Between the cylinder and the cover of a pneumatic gripper, one seal must keep 6.5 bar inside an oval bore of 24.6 x 14.6 mm and separate four 1.5 mm air ducts at (±10, ±7.6) mm from the bore's centre. It lies in a groove of the cover, 1.25 mm wide and 1.2 mm deep, whose middle runs 0.675 mm outside the bore and which opens into a 3.4 mm round pocket at each duct; the housing's flat face stays 0.2 mm from the cover. The cover is turned over with the seal in it during assembly, the air carries a little grease, the temperature runs from −10 to 90 °C, and 1,000 are needed a year.

An O-ring could seal the bore but not the four ducts beside it, so I mould one ring with an eye at each duct. NBR suits the grease and the temperature.

The band is 1.8 mm high in a space of 1.2 + 0.2 = 1.4 mm, so it is squeezed by 0.4 mm, or 22%. At 0.85 mm wide it fills at most 1.53 of the groove's 1.75 mm² between its nibs, which leaves the rubber somewhere to go. The eyes are 3.2 mm across, with 1.6 mm holes.

Four round nibs pinch in the 1.25 mm groove and hold the ring while the cover is turned over. Nibs of 1.3 mm would pinch by only 0.05 mm, while moulded rubber of this size varies by about ±0.1 mm, so a ring with small nibs could drop out. I make them 1.5 mm, which pinches by 0.25 mm; even at 1.4 mm they pinch by 0.15 mm. The 0.4 mm³ of rubber that each nib adds to the band finds room in the 2 mm of groove around it. The shape is symmetrical in all three directions, so it cannot be fitted the wrong way. The mould parts at half height, which keeps flash off the sealing faces.

CAD program (CadQuery, mm):

```python
"""Cover gasket. It fits either way round and either way up."""

import math

import cadquery as cq

DUCT_X = 10
DUCT_Y = 7.6
BORE_L = 24.6
BORE_W = 14.6
GASKET_W, GASKET_H, GASKET_R, GASKET_OUT = 0.85, 1.8, 0.3, 0.675  # its middle runs so far outside the bore
EYE_D = 3.2
EYE_HOLE_D = 1.6
NIB_D = 1.5  # four nibs hold the ring in its groove of 1.25, even when moulded 0.1 too small
SIDES = (-1, 1)
DUCTS_A = [(-DUCT_X, j * DUCT_Y) for j in SIDES]
DUCTS_B = [(DUCT_X, j * DUCT_Y) for j in SIDES]


def gasket_plan(width, eye_d, side):
    """The outer (side 1) or inner (side -1) edge of a band round the bore, with a round at each duct."""
    end = (BORE_L - BORE_W) / 2
    r = BORE_W / 2 + GASKET_OUT + side * width / 2

    # centres of the corner fillets, seen from the centre of the band's round end
    to_fillet = r + side * GASKET_R
    eye_to_fillet = eye_d / 2 + GASKET_R
    to_duct = math.hypot(DUCT_X - end, DUCT_Y)
    duct_angle = math.atan2(DUCT_Y, DUCT_X - end)
    turn = math.acos((to_fillet**2 + to_duct**2 - eye_to_fillet**2) / (2 * to_fillet * to_duct))

    # where the fillets meet the band and the eye
    band, eye = [], []
    for angle in (duct_angle + turn, duct_angle - turn):
        c, s = math.cos(angle), math.sin(angle)
        band.append((end + r * c, r * s))
        k = eye_d / 2 / eye_to_fillet
        eye.append((DUCT_X + k * (end + to_fillet * c - DUCT_X), DUCT_Y + k * (to_fillet * s - DUCT_Y)))
    corner = [band[0], eye[0], eye[1], band[1]]
    right = corner + [(px, -py) for px, py in reversed(corner)] + [(end, -r)]

    plan = cq.Workplane("XY", origin=(0, 0, -GASKET_H / 2)).moveTo(-end, r).lineTo(end, r)
    for point in right:
        plan = plan.tangentArcPoint(point, relative=False)
    plan = plan.lineTo(-end, -r)
    for px, py in right:
        plan = plan.tangentArcPoint((-px, -py), relative=False)
    return plan.close()


x, y = BORE_L / 2 + GASKET_OUT, BORE_W / 2 + GASKET_OUT
nibs = cq.Workplane("XY").pushPoints([(x, 0), (0, y), (-x, 0), (0, -y)]).sphere(NIB_D / 2)

result = (
    gasket_plan(GASKET_W, EYE_D, 1)
    .extrude(GASKET_H)
    .cut(gasket_plan(GASKET_W, EYE_D, -1).extrude(GASKET_H))
    .pushPoints(DUCTS_A + DUCTS_B)
    .circle(EYE_HOLE_D / 2)
    .cutThruAll()
    .faces("|Z")
    .edges()
    .fillet(GASKET_R)
    .union(nibs)
)
```
